Two lift chains in a sheet loader turn round idler sprockets near the floor. This part carries both sprockets on one carrier plate.

- The carrier plate is 19.05 mm thick and stands midway between the sprockets. Its hole can be cut to suit.
- From the plate's middle, the sprockets' centres lie 66 mm to each side.
- Each sprocket has a ball bearing of 16 mm bore, 30 mm outside and 18 mm wide, centred on it. The sprocket is 16.2 mm wide, so its side begins 0.9 mm further out than the bearing's inner face.
- Each chain strand is tensioned to 1 kN, so each sprocket pulls with 2 kN, both the same way.
- The sprockets must come off for service without disturbing the plate.
- Indoors, behind a dust cover.
- 60 a year.

The bearings' inner faces are 114 mm apart, so the axle is a plain bar of that length, turned from 31.75 mm S235. It is welded into the carrier plate at its middle.

Each sprocket pulls 56.5 mm outside the plate's face. 2 kN there gives 113 N m, or about 36 MPa in the bar, so mild steel is enough and welds easily.

Each end is tapped M16, with 26 mm of full thread. A screw through the 16 mm bearing then serves as its journal and clamps the inner ring against the bar's end, and the sprocket comes off with one screw. Inside their 1 mm chamfers the end faces are 29.75 mm across. They cover the bearing's outer ring too, so the inner ring must stand proud of it. The sprocket's side runs 0.9 mm clear of them. The two drilled holes leave about 38 mm of solid bar in the middle, where the bending is greatest.

The part in OpenSCAD (millimetres):

```openscad
// Take-up axle.

$fn = 96;

eps = 0.01;
CHAIN_X = 66;
SIDES = [-1, 1];

diameter = 31.75;
end_z = CHAIN_X - 9;
edge = 1;

thread = 16;
pitch = 2;
thread_depth = 26;

// A shaft about z, with a lead-in at both ends.
module shaft(d, z0, z1, edge = 1) {
    rotate_extrude()
        polygon([
            [0, z0],
            [d / 2 - edge, z0],
            [d / 2, z0 + edge],
            [d / 2, z1 - edge],
            [d / 2 - edge, z1],
            [0, z1]
        ]);
}

// Tapped hole that ends in the drill's point; z points out of the face.
module blind(d, deep, pitch) {
    core = d - pitch;
    floor_z = -deep - 4 * pitch;
    rotate_extrude()
        polygon([
            [0, floor_z - 0.3 * core],
            [core / 2, floor_z],
            [core / 2, -deep],
            [d / 2, -deep],
            [d / 2, eps],
            [0, eps]
        ]);
}

difference() {
    shaft(diameter, -end_z, end_z, edge);
    for (side = SIDES)
        rotate([side < 0 ? 180 : 0, 0, 0])
            translate([0, 0, end_z])
                blind(thread, thread_depth, pitch);
}
```
